This part is the floor of a potted power relay: it takes up to 27 W from two triacs into a flat, earthed aluminium heat sink, held by M4 screws at y = ±23.8 mm on its long centreline, and the relay must slide off with one screw only slackened. Each triac has an insulated metal tab 15.2 mm wide and 1.5 mm thick, soldered down at x = ±12 from y = -15.3 to 5.5, with a 4.1 mm hole at y = -10.7, and it must not drift while the solder is molten. A plastic housing surrounds the part with a recess of 43 x 56 mm and 1 mm corners, reaches 1.7 mm below the part's top face and must stay clear of the sink; 20 g is allowed, and 50,000 are needed a year.

Heat and weight choose the metal. Through 2 mm of aluminium, 27 W costs about 1 K under one tab; copper would save half a kelvin but weigh about 42 g against the 20 g allowed. The aluminium plate weighs about 13 g. Nickel plating lets solder wet it.

At this volume it is blanked from strip, then ground underneath for contact with the sink. At 42.6 x 55.6 mm it has 0.2 mm of play all round in the housing, and its 2 mm thickness keeps the housing 0.3 mm off the sink. One end has a round 4.6 mm hole, the other an open slot of the same width, so the relay slides from under a slackened screw.

Four half-sheared pegs, 0.8 mm high, locate the triacs: one of 3.9 mm in each tab's hole, one of 2.5 mm at each inner flank, where a jig holds the tab. The pits behind them lie outside the soldered area.

The part in FreeCAD (millimetres):

```python
"""Baseplate."""

import FreeCAD as App
import Part
from FreeCAD import Vector

BASE_L, BASE_T = 55.6, 2
BASE_W, BASE_R = 42.6, 1  # inside the skirt of the case
MOUNT_PITCH, MOUNT_D, SLOT_MOUTH_R = 47.6, 4.6, 0.4
TRIAC_X, TRIAC_Y = 12, 5.5
TRIAC_W = 15.2
TAB_HOLE = 4.1
TAB_HOLE_Y = -16.2
TRIAC_AT = [(-TRIAC_X, TRIAC_Y), (TRIAC_X, TRIAC_Y)]
PEG_H, PEG_PLAY, STOP_D, STOP_Y = 0.8, 0.2, 2.5, 3.5
PEGS = [([(x, y + TAB_HOLE_Y) for x, y in TRIAC_AT], TAB_HOLE - PEG_PLAY),
        ([(side * (TRIAC_X - (TRIAC_W + STOP_D) / 2), STOP_Y) for side in (-1, 1)], STOP_D)]


def base_blank():
    base = Part.makeBox(BASE_W, BASE_L, BASE_T, Vector(-BASE_W / 2, -BASE_L / 2, 0))
    base = base.makeFillet(BASE_R, [e for e in base.Edges if abs(e.Length - BASE_T) < 1e-6])

    r = MOUNT_D / 2
    end_y = -MOUNT_PITCH / 2
    outside_y = -BASE_L / 2 - MOUNT_D
    sides = Part.makePolygon([Vector(r, end_y, 0), Vector(r, outside_y, 0),
                              Vector(-r, outside_y, 0), Vector(-r, end_y, 0)])
    end = Part.Arc(Vector(-r, end_y, 0), Vector(0, end_y + r, 0), Vector(r, end_y, 0)).toShape()
    slot = Part.Face(Part.Wire(sides.Edges + [end])).extrude(Vector(0, 0, BASE_T))
    base = base.cut(slot)
    mouth = [e for e in base.Edges
             if abs(e.CenterOfMass.y + BASE_L / 2) < 1e-4 and abs(e.CenterOfMass.x) < MOUNT_D]
    base = base.makeFillet(SLOT_MOUTH_R, mouth)

    # round hole at the +Y end, opposite the slot
    return base.cut(Part.makeCylinder(r, BASE_T, Vector(0, MOUNT_PITCH / 2, 0)))


base = base_blank()
for places, d in PEGS:
    base = base.fuse([Part.makeCylinder(d / 2, PEG_H, Vector(x, y, BASE_T)) for x, y in places])
    base = base.cut([Part.makeCylinder(d / 2, PEG_H, Vector(x, y, 0)) for x, y in places])

result = base.removeSplitter()
Part.show(result)
```
